A hand lever on a mask aligner raises the wafer to four heights. This part carries its pivot, its stop and its click positions. Datum: the pivot's axis on the face towards the lever; x runs away from the lever, y horizontally, z up.

- It stands on a slide at z -10, with M4 threads at x 18, y -19 and -2, reached from above.
- A wall comes as near as y 7.
- Pivot: an M4 screw clamps a bush to the face and reaches 8.3 mm past it.
- Stop: a 4 mm pin at z 12, standing 6 out towards the lever.
- The lever's acetal ball, 2.5 mm and sprung with 10 N, runs on radius 20. At contact it lies on the -y side, 20° above horizontal; the other positions follow 8.1°, 53.1° and 78.5° further up and over.
- Worst load: 30 N at the lever's end, 70 from the pivot.
- 40 a year.

Pivot, stop and clicks must agree with each other, so they all sit in one face and are cut in one set-up. The part is an angle milled from 6061 and anodised.

The upright plate is 30 x 34 mm and 10 mm thick. That gives the pivot screw its full 8.3 mm of thread, and holds the pressed stop pin over two and a half diameters. In y the plate keeps 1 mm from the wall.

The foot is 6 mm thick and runs 14 mm out behind the plate, where the screw heads are clear of the lever. A hard push acts up to 85 mm from the middle between its two screws, which are 17 mm apart. Even if they held it alone, each would take about 30 x 85 / 17 = 150 N.

The clicks are 90° cones, 2 mm wide and 1 mm deep. The closest two are 2 x 20 x sin 4.05° = 2.8 mm apart, so 0.8 mm of face remains between them and the ball finds each one separately.

The part in FreeCAD (millimetres):

```python
"""Lever bracket. About the lever's pivot; its dimples are the four positions.

Here x runs horizontally, y up and z away from the lever: the brief's y, z and x.
"""

import FreeCAD as App
import Part
from FreeCAD import Vector
from math import acos, cos, degrees, radians, sin

UP = Vector(0, 0, 1)
FAR = Vector(0, 1, 0)
CLEARANCE = {3: 3.4, 4: 4.5, 5: 5.5, 6: 6.6, 8: 9}
DOWEL_SEAT = {3: 2.98, 4: 3.98, 6: 5.98, 8: 7.98}


def polar(radius, angle):
    return radius * cos(radians(angle)), radius * sin(radians(angle))


SEPARATION, LOADING, EJECTION = 0.05, 2, 4  # the contact lever clicks in with the chuck so far below contact
DIMPLE = 1
SLIDE_L = 104
LIFT_HALF = 42
WEDGE_SLOPE = 0.25
FORK_T = 10
FORK_SPAN = (-LOADING / WEDGE_SLOPE, (EJECTION - LOADING) / WEDGE_SLOPE)
FORK_Y = LIFT_HALF + 1 + FORK_T / 2 - FORK_SPAN[0]
CRANK = 20
LEVER_T = 6
LEVER_PIN_L = 16
LEVER_X, LEVER_Y, LEVER_Z, LEVER_STOP_R, CLICK_ANGLE = 28, FORK_Y + FORK_SPAN[0] + CRANK, 10, 12, 160
LEVER_FOOT_T, LEVER_SCREW_X, LEVER_SCREW_Y = 6, 46, (49, 66)
LEVER_CLICKS = {drop: degrees(acos(1 - drop / WEDGE_SLOPE / CRANK)) for drop in (0, SEPARATION, LOADING, EJECTION)}


def block(x, y, z):
    """A pad between the given limits."""
    return Part.makeBox(x[1] - x[0], y[1] - y[0], z[1] - z[0], Vector(x[0], y[0], z[0]))


def drill(points, d, depth, way=UP):
    return [Part.makeCylinder(d / 2, depth, Vector(*point), way) for point in points]


def dimples(points, z, depth):
    """90 degree seats for detent balls, in a face that looks along -z, towards the lever."""
    return [Part.makeCone(depth, 0, depth, Vector(x, y, z)) for x, y in points]


span, foot = (-CRANK - 4, 6), LEVER_FOOT_T - LEVER_Z
bracket = block(span, (-LEVER_Z, CRANK + 4), (0, LEVER_PIN_L - LEVER_T))
bracket = bracket.fuse(block(span, (-LEVER_Z, foot), (0, SLIDE_L / 2 - LEVER_X))).removeSplitter()

holes = drill([(y - LEVER_Y, -LEVER_Z, LEVER_SCREW_X - LEVER_X) for y in LEVER_SCREW_Y], CLEARANCE[4], LEVER_FOOT_T, FAR)
holes += drill([(0, 0, 0)], 4, LEVER_PIN_L - LEVER_T)
holes += drill([(0, LEVER_STOP_R, 0)], DOWEL_SEAT[4], LEVER_PIN_L - LEVER_T)
holes += dimples([polar(CRANK, CLICK_ANGLE - angle) for angle in LEVER_CLICKS.values()], 0, DIMPLE)

result = bracket.cut(holes)
Part.show(result)
```
